- Keeps dew, dust and fingers off the electronics on a drone's top deck.
- Datum: deck centre, top face; front is -y.
- The equipment stays within radius 65 mm. At the edge it is 10 mm high; the flight controller in the middle, 36 x 54 mm, is 18 mm high.
- Four M3 nuts in the deck at radius 81 mm, at 45° and every 90° on.
- A mast stands 93 mm in front of the centre, on a foot 14 mm across. It carries an antenna 52 mm across on a dish whose underside is 65.5 mm above the deck.
- The cover must come off with the antenna in place.
- 25 a year; the workshop pays only for forming tools it can make itself.
- Load: handling and propeller wash.

The antenna overhangs the cover, so it cannot lift straight off. It must rise over the 18 mm controller and then slide back. A cover 35 mm high, raised 22 mm, reaches 57 mm and passes 8 mm under the dish.

At 25 a year an injection mould makes no sense. I vacuum-form 1 mm polycarbonate over a simple dome, then trim and drill it. The wall leans 10° to release from the dome, and the top edge has a 20 mm inside radius, so the sheet is not drawn thin at a sharp corner. The inside is 146 mm across at the foot and still clears the equipment by 6 mm at 10 mm height.

A flat rim, 171 mm across, takes the four screws in 3.4 mm holes. It ends 0.5 mm short of the mast's foot and leaves 2.8 mm of sheet outside each hole.

The model, in FreeCAD:

```python
"""Cover."""

import math
import FreeCAD as App
import Part
from FreeCAD import Vector

M3_CLEAR = 3.4
COVER_D, COVER_FOOT_D, COVER_H, COVER_T, COVER_CORNER, COVER_DRAFT, COVER_SCREW_R = 171, 146, 34, 1, 20, 10, 81


def polar(radius, angle):
    return radius * math.cos(math.radians(angle)), radius * math.sin(math.radians(angle))


COVER_SCREWS = [polar(COVER_SCREW_R, 45 + 90 * k) for k in range(4)]


def circles(shape, radius):
    """The circular edges of the given radius."""
    return [e for e in shape.Edges if isinstance(e.Curve, Part.Circle) and abs(e.Curve.Radius - radius) < 0.01]


def cover_form(skin, rim):
    """The solid dome on the deck, skin larger all round than the cover's inside."""
    foot = COVER_FOOT_D / 2 + skin
    crown = foot - COVER_H * math.tan(math.radians(COVER_DRAFT))
    points = [(0, -5), (rim, -5), (rim, skin), (foot, skin), (crown, COVER_H + skin), (0, COVER_H + skin), (0, -5)]
    section = Part.Face(Part.makePolygon([Vector(x, 0, z) for x, z in points]))
    dome = section.revolve(Vector(0, 0, 0), Vector(0, 0, 1), 360)
    dome = dome.makeFillet(COVER_CORNER + skin, circles(dome, crown))
    return dome.makeFillet(4 - skin, circles(dome, foot))


outside, inside = cover_form(COVER_T, COVER_D / 2), cover_form(0, COVER_D / 2 + 5)
cover = outside.cut(inside)
holes = [Part.makeCylinder(M3_CLEAR / 2, COVER_T + 2, Vector(x, y, -1)) for x, y in COVER_SCREWS]
cover = cover.cut(holes)

result = cover
Part.show(result)
```
